A blunt steel finger with an M6 threaded stem has to stand square on a 12 mm torch shaft, at any angle the fitter chooses, and the shaft must not be drilled or flatted. The stem is threaded for 9 mm from its end, and the finger reaches 72 mm from the shaft's axis. About 90 mm of plain shaft is free; the finger carries no working load, only chance knocks by hand, close to welding spatter. One is fitted to each of ten machines a year.

Since the shaft has to stay whole, the finger needs a ring round it. The simplest way to fix both is to let the finger be the ring's set screw: its stem passes through the wall and presses on the shaft. One tightening then sets the place and the angle.

The outside is 22 mm, which leaves a wall of 5 mm, or five turns of M6. The stem's 9 mm of thread goes right through it and still has 4 mm outside, so the finger tightens on the shaft before its thread runs out. The collar is 10 mm wide, which leaves 2 mm of metal either side of the thread.

The bore is reamed to 12.03 mm, to slide along the shaft without rocking much. The collar is turned from free-cutting bar and tapped across in a jig, so that the finger points at the axis. It is zinc-plated against damp.

CAD program (CadQuery, mm):

```python
"""Finger collar."""

import cadquery as cq

SLIP = 0.03  # the collar is bored over the shaft's nominal size, to slide along it
EDGE = 0.4  # chamfer of turned edges
SWIVEL_D = 12
FINGER_STEM_D = 6
FINGER_COLLAR_D = 22
FINGER_COLLAR = 10

stem_hole = (
    cq.Workplane("YZ", origin=(0, 0, FINGER_COLLAR / 2))
    .circle(FINGER_STEM_D / 2)
    .extrude(FINGER_COLLAR_D / 2)
)

collar = (
    cq.Workplane("XY")
    .circle(FINGER_COLLAR_D / 2)
    .circle((SWIVEL_D + SLIP) / 2)
    .extrude(FINGER_COLLAR)
    .faces("<Z or >Z")
    .edges()
    .chamfer(EDGE)
    .cut(stem_hole)
)

result = collar
```
